The case carries an electric strike's mechanism. 3,000 a year, dry indoor use.

Datum: door edge, mid-glass, strike mid-height; "front" is the room side.

- Main plate: room 91 high, 117 deep, 14.5 behind; seats 9 in for M6 countersunk screws at ± 52.4, 6.5 behind.
- Faceplate: 3 thick, M4 screws at ± 39.
- Latch: 14 x 36, reaching 12.7 in, pulling face 5 in front.
- Keeper: 46 high, cam radius 14 and 12 high, on a 6 mm dowel 22.5 in; 10 kN.
- Keeper spring: 9.1 across, round the dowel at +13; one leg lies on a rib 18 in, up to 9 behind.
- Two arms, 6 thick, on 8 mm pins 41.5 in, at -22 and +28; 4.1 kN. They slide on a face 1 in front. Spring seats: 55.5 in at -5; 67 in at +40.
- Solenoid: 19 x 38, upright, 77 in, from -22 up.
- Lid: 12 in front, M4 screws 30.5 and 86 in, at ± 37.5.
- Lip: end walls 76 apart, reaching back to 5.9 in front; its latch channel is 16.5 deep.
- Terminals: 102 in, outside; cable clip 106 in, at +24; both on M3 screws. The solenoid's leads leave through a 6.5 mm grommet hole at -26.5, 6.5 in front.

No wire from the latch opening may reach the arms.

So many seats in one body call for a casting. Zinc, as ZA-8, gives thin walls and holds pressed pins with little creep. It is cored from front and back, so the die needs no slide.

The dowel's 10 kN divides between two 7 mm lugs: 5,000 / (6 x 7) = 119 MPa. The upper hole is 6.03 mm for a sliding fit and the lower 5.98 mm to grip, with a drift hole beneath it.

Two tabs, 6 mm thick, lie under the faceplate in line with the latch's pull, so the pull hardly twists the case. The latch pocket is 42 mm high at its mouth and 16 mm deep.

A 2.2 mm wall separates the keeper's well from the arms. The cam passes it through a 14 mm slot, leaving up to 1 mm each side; a wire test must prove that.

Behind the closed cam, however, the slot stands open for about 10 mm, and in a plain well a gap of over 2 mm beside the keeper's spring would lead there from the latch pocket. Another, of about 3 mm between the spring and the 2.2 mm wall, would lead there from the lip's channel, in front of the keeper. A wire could then touch the blocking arm, which the brief forbids. The well therefore has a 1 mm wall along each side of the cam's slot, from the 2.2 mm wall to the rib before the latch pocket. Each rises from the well's floor to mid-glass, hollowed to clear the keeper's 12 mm hub by 0.8 mm; the spring's leg, from +8.3 up, stays clear. That shuts off the space behind the cam from both ways and leaves gaps of up to 1 mm for the wire test.

Seats, threads and pin holes are machined after casting. The solenoid lies in a cast cradle.

The part in CadQuery (millimetres):

```python
"""Case."""

from math import radians, tan
import cadquery as cq

BOTH = (1, -1)
M3 = 3
M4 = 4
M4_CORE = 3.3
M6_CLEAR = 6.6
M6_SINK = 13.5
WALL = 3
FLOOR_Y = 14.5
FACE_H = 123.8
FACE_T = 3
FACE_SCREWS = [(0, s * 39) for s in BOTH]
HOLD_Y = -5.5  # the face that holds the door's latch
POCKET_H = 42
POCKET_D = 16
MOUNT_Y, MOUNT_Z, TAB_X, TAB_Z, TAB_ROOT = 6.5, 52.4, -9, 60.5, 44
MOUNTS = [(MOUNT_Y, s * MOUNT_Z) for s in BOTH]
LIP_H = 83
LIP_WALL = 3.5
LIP_FLOOR = -16.5
KEEPER_H = 46
PIVOT_X = -22.5
HUB_R = 6
DOWEL_SLIP, DOWEL_TIGHT, DRIFT_D = 6.03, 5.98, 6.5  # it slides through the upper lug, sticks in the lower, and drifts out
CAM_R = 14
CAM_H = 12
WIRE_D = 1.1
COIL_R = 4
LEG = 9
CASE_X, CASE_Y, CASE_H, CASE_WALL, NOSE_X, DRAFT = -92, FLOOR_Y - 0.3, 87, 2.5, -22, 1.5
LAND_Y = -1
LID_Y = -12
WELL_X, WELL_Z, LUG_T, SEAT_STOCK = -30.5, KEEPER_H / 2 + 0.7, 7, 1
BAFFLE_T, CAM_SLOT = 2.2, CAM_H + 2  # a wall between the arms and the keeper's well, with a slot for the cam
SLOT_WALL, HUB_GAP = 1, 0.8  # walls beside the slot keep a wire from the space behind the cam, and clear the keeper's hub
STEP_X, STEP_H = LIP_FLOOR - 0.3, LIP_H - 2 * LIP_WALL - 1  # the lugs reach forward between the lip's end walls
BAY_X, BEAM_X, LAND_T = -29, -35.5, 4
COLUMNS, COLUMN_D, COLUMN_TAP = [(x, s * 37.5) for x in (-30.5, CASE_X + 6) for s in BOTH], 8, 12
CORE_PINS, CORE_D = [(-31.5, s * 29) for s in BOTH] + COLUMNS, 4  # they thin the roots of lugs and columns
FACE_BOSS, GROMMET_D, GROMMET_Y, GROMMET_Z = 6, 6.5, -6.5, -26.5
TERMINAL_X = CASE_X - 10
TERMINAL_Y = 5
CLIP_REACH = 8
CLIP_AT = TERMINAL_X - CLIP_REACH / 2, 24
TERMINAL_BOSSES = [(TERMINAL_X, 0), CLIP_AT]
ARM_T = 6
ARM_PIVOT = (-41.5, -22)
LATCH_PIVOT = (-41.5, 28)
PIN_HOLE = 8
PIN_BOSS = 14
SPRING_POCKET = 4.4
ARM_SEAT, LATCH_SEAT = (-55.5, -5), (-67, 40)
ARM_Y = LAND_Y - ARM_T / 2
SOLENOID_D = 19
SOLENOID_L = 38
SOLENOID_X = -77
SOLENOID_Z = -22
COLLAR_D = 5
STROKE = 4
CRADLE_PLAY, SOFT_PAD, PAD_SQUEEZE = 0.25, (10, 30, 1), 0.2
SOLENOID_Y = LID_Y + SOFT_PAD[2] - PAD_SQUEEZE + SOLENOID_D / 2


def about(middle, size):
    return middle - size / 2, middle + size / 2


def level(y):
    """A plane along the glass, drawn in x and z, that looks toward the viewer."""
    return cq.Workplane("XZ", origin=(0, y, 0))


def panel(sketch, us, vs, mode="a"):
    """A rectangle by its edges."""
    size = abs(us[1] - us[0]), abs(vs[1] - vs[0])
    return sketch.push([(sum(us) / 2, sum(vs) / 2)]).rect(*size, mode=mode).reset()


def drafted(outline, ys, angle=DRAFT, end_r=0):
    """A block or pocket of a casting: its outline, drawn in x and z, narrows from the first y to the second."""
    body = cq.Workplane("XY").placeSketch(outline).extrude(abs(ys[1] - ys[0]), taper=angle)
    if end_r:
        body = body.faces(">Z").edges().fillet(end_r)
    body = body.rotate((0, 0, 0), (1, 0, 0), 90)
    if ys[1] > ys[0]:
        body = body.mirror("XZ")
    return body.translate((0, ys[0], 0))


def block(xs, zs, ys, r, angle=DRAFT, end_r=0):
    outline = panel(cq.Sketch(), xs, zs).vertices().fillet(r).reset()
    return drafted(outline, ys, angle, end_r)


def bosses(places, d, ys, angle=DRAFT):
    """Round bosses or cored holes, which narrow from the first y to the second."""
    length = abs(ys[1] - ys[0])
    way = cq.Vector(0, ys[1] - ys[0], 0)
    return cq.Workplane("XY").newObject([
        cq.Solid.makeCone(d / 2, d / 2 - length * tan(radians(angle)), length, cq.Vector(x, ys[0], z), way)
        for x, z in places
    ])


def case_pocket(inset, stays, pins=()):
    """The outline inside the case's walls, round the four columns, the pins' bosses and the (xs, zs) that stay."""
    outline = panel(cq.Sketch(), (CASE_X + inset, BAY_X), about(0, CASE_H - 2 * inset))
    for x, z in COLUMNS:
        reach = COLUMN_D / 2 if z > 0 else -COLUMN_D / 2
        panel(outline, (x + COLUMN_D / 2, x - COLUMN_D / 2 if x > BEAM_X else CASE_X), (z - reach, 2 * z), mode="s")
    for xs, zs in stays:
        panel(outline, xs, zs, mode="s")
    for pin in pins:
        outline.push([pin]).circle(PIN_BOSS / 2, mode="s").reset()
    return outline.clean().reset().vertices().fillet(inset / 2).reset()


def case_casting():
    top, under, floor, lug = CASE_H / 2, LAND_Y + LAND_T, CASE_Y - WALL, WELL_Z + LUG_T
    front, cam = -FACE_T - CASE_WALL, PIVOT_X - CAM_R - 1.5
    cradle = (CASE_X, SOLENOID_X + SOLENOID_D / 2 + CASE_WALL), (SOLENOID_Z - CASE_WALL, SOLENOID_Z + SOLENOID_L + CASE_WALL)
    stays = [cradle, ((BEAM_X, 0), (-top, top)), ((cam - CASE_WALL, 0), about(0, CAM_H + 9))]
    baffle = (WELL_X - BAFFLE_T, 0), about(0, 2 * (WELL_Z + BAFFLE_T))
    case = (
        block((CASE_X, NOSE_X + 0.5), (-top, top), (CASE_Y, LID_Y), 2)
        .union(block((NOSE_X - 5, SEAT_STOCK - FACE_T), (-top, top), (CASE_Y, HOLD_Y), 1))
        .union(block((NOSE_X - 5, STEP_X), about(0, STEP_H), (HOLD_Y + 1, LID_Y), 1))
        # tabs, and the terminals' shelf
        .union(block((TAB_X - SEAT_STOCK, SEAT_STOCK - FACE_T), (-TAB_Z, TAB_Z), (CASE_Y, HOLD_Y), 1))
        .union(block((TERMINAL_X - 9, CASE_X + 2), (-8, CLIP_AT[1] + 8), (CASE_Y, floor), 3))
        .union(bosses(TERMINAL_BOSSES, 7.5, (floor, TERMINAL_Y)))
    )
    # cored from the back, round cradle, pins, screws and the beam that joins the lugs
    case = case.cut(drafted(case_pocket(CASE_WALL, stays, (ARM_PIVOT, LATCH_PIVOT)), (CASE_Y, under), end_r=0.5))
    case = case.cut(block((CASE_X + CASE_WALL, cradle[0][1] + 3), about(sum(cradle[1]) / 2, SOLENOID_L + 12),
                          (CASE_Y, SOLENOID_Y + SOLENOID_D / 2 + CASE_WALL), 1.2, end_r=0.5))
    for s in BOTH:
        for xs, zs, y in (((NOSE_X - 4, -FACE_T - FACE_BOSS), (lug, top - WALL), HOLD_Y + 2),
                          ((NOSE_X - 4, STEP_X - CASE_WALL), (lug, STEP_H / 2 - 2), LID_Y + CASE_WALL),
                          ((STEP_X + 4, front), (WELL_Z + CASE_WALL, FACE_SCREWS[0][1] - M4), HOLD_Y + 2)):
            case = case.cut(block(xs, [s * z for z in zs], (CASE_Y, y), 1.2, end_r=0.5))
    case = case.cut(bosses(CORE_PINS, CORE_D, (CASE_Y, under)))
    # from the lid's side: the arms' bay, the wells of keeper and cam, and the latch pocket before a rib
    case = case.cut(drafted(case_pocket(WALL, [baffle]), (LID_Y, LAND_Y), end_r=0.5))
    rib = PIVOT_X + COIL_R + WIRE_D / 2 + (LEG - LID_Y) * tan(radians(DRAFT))
    case = case.cut(block((cam, rib - 1), about(0, CAM_SLOT), (LID_Y, floor), 1.5, end_r=0.5))
    # the keeper's well leaves a wall on each side of the cam's slot, from baffle to rib, hollowed for the hub
    hub = cq.Workplane("XY", origin=(PIVOT_X, 0, -CAM_SLOT)).circle(HUB_R + HUB_GAP).extrude(2 * CAM_SLOT)
    walls = block((WELL_X - 1, rib + 1), about(0, CAM_SLOT + 2 * SLOT_WALL), (floor + 1, 0), 1).cut(hub)
    case = case.cut(block((WELL_X, rib), (-WELL_Z, WELL_Z), (LID_Y, floor), 1.5, end_r=0.5).cut(walls))
    for xs, y in (((-POCKET_D - 0.6, front), floor), ((PIVOT_X, -10), HUB_R - 1)):
        case = case.cut(block(xs, (-WELL_Z, WELL_Z), (LID_Y, y), 1.5, end_r=0.5))
    case = case.cut(block((-10, 2), about(0, POCKET_H), (HOLD_Y, floor), 1.5, end_r=0.5))
    # spring seats, and the solenoid's cradle with a groove for its plunger
    x, z = ARM_SEAT
    case = case.union(block((x - 2.3, x + 2), about(z, 9), (LAND_Y, ARM_Y - 4), 1))
    case = case.cut(block((x - 0.15, x + 4), about(z, SPRING_POCKET + 0.3), (ARM_Y - 4, LAND_Y), 0.5))
    x, z = LATCH_SEAT
    case = case.union(block(about(x, 11), (z - 2, z + 2), (LAND_Y, ARM_Y - 4), 1))
    case = case.cut(block(about(x, SPRING_POCKET + 0.3), (z - 4, z + 0.15), (ARM_Y - 4, LAND_Y), 0.5))
    middle = SOLENOID_X, SOLENOID_Y - CRADLE_PLAY, SOLENOID_Z + SOLENOID_L / 2 + 0.2
    for shift, length, r in ((0, SOLENOID_L + 1, SOLENOID_D / 2 + CRADLE_PLAY),
                             (STROKE, SOLENOID_L + 24, COLLAR_D / 2 + 0.8)):
        low, high = about(shift, length)
        slope = r * tan(radians(DRAFT))
        case = case.cut(
            cq.Workplane(cq.Plane(origin=middle, xDir=(0, 0, 1), normal=(-1, 0, 0)))
            .polyline([(low, 0), (high, 0), (high - slope, r), (low + slope, r)])
            .close()
            .revolve(360, (0, 0, 0), (1, 0, 0))
        )
    return case


case = case_casting()
case = case.cut(cq.Workplane("YZ", origin=(-FACE_T, 0, 0)).rect(200, 200).extrude(10))
case = case.cut(  # the backs of the tabs
    level(CASE_Y)
    .pushPoints([(TAB_X - 1.5, s * (TAB_ROOT + FACE_H) / 2) for s in BOTH])
    .rect(3, FACE_H - TAB_ROOT)
    .extrude(CASE_Y - HOLD_Y)
)

face = cq.Workplane("YZ", origin=(-FACE_T, 0, 0))
case = case.copyWorkplane(face).pushPoints(FACE_SCREWS).hole(M4, FACE_BOSS + 2)
case = case.copyWorkplane(face).pushPoints(MOUNTS).cskHole(M6_CLEAR, M6_SINK, 90)

case = case.copyWorkplane(level(LID_Y)).pushPoints([ARM_PIVOT, LATCH_PIVOT]).hole(PIN_HOLE)
case = case.copyWorkplane(level(LID_Y)).pushPoints(COLUMNS).hole(M4_CORE)
case = case.copyWorkplane(level(LID_Y)).pushPoints(TERMINAL_BOSSES).hole(M3)
case = case.copyWorkplane(level(LID_Y)).pushPoints(COLUMNS).hole(M4, COLUMN_TAP)

for way, d in zip(BOTH, (DOWEL_SLIP, DOWEL_TIGHT)):
    end = cq.Workplane(cq.Plane(origin=(PIVOT_X, 0, way * CASE_H / 2), xDir=(1, 0, 0), normal=(0, 0, way)))
    case = case.copyWorkplane(end).pushPoints([(0, 0)]).cboreHole(d, DRIFT_D, 5, CASE_H / 2)

side = cq.Workplane(cq.Plane(origin=(CASE_X, GROMMET_Y, GROMMET_Z), xDir=(0, 1, 0), normal=(-1, 0, 0)))
case = case.copyWorkplane(side).pushPoints([(0, 0)]).hole(GROMMET_D, 5)

result = case
```
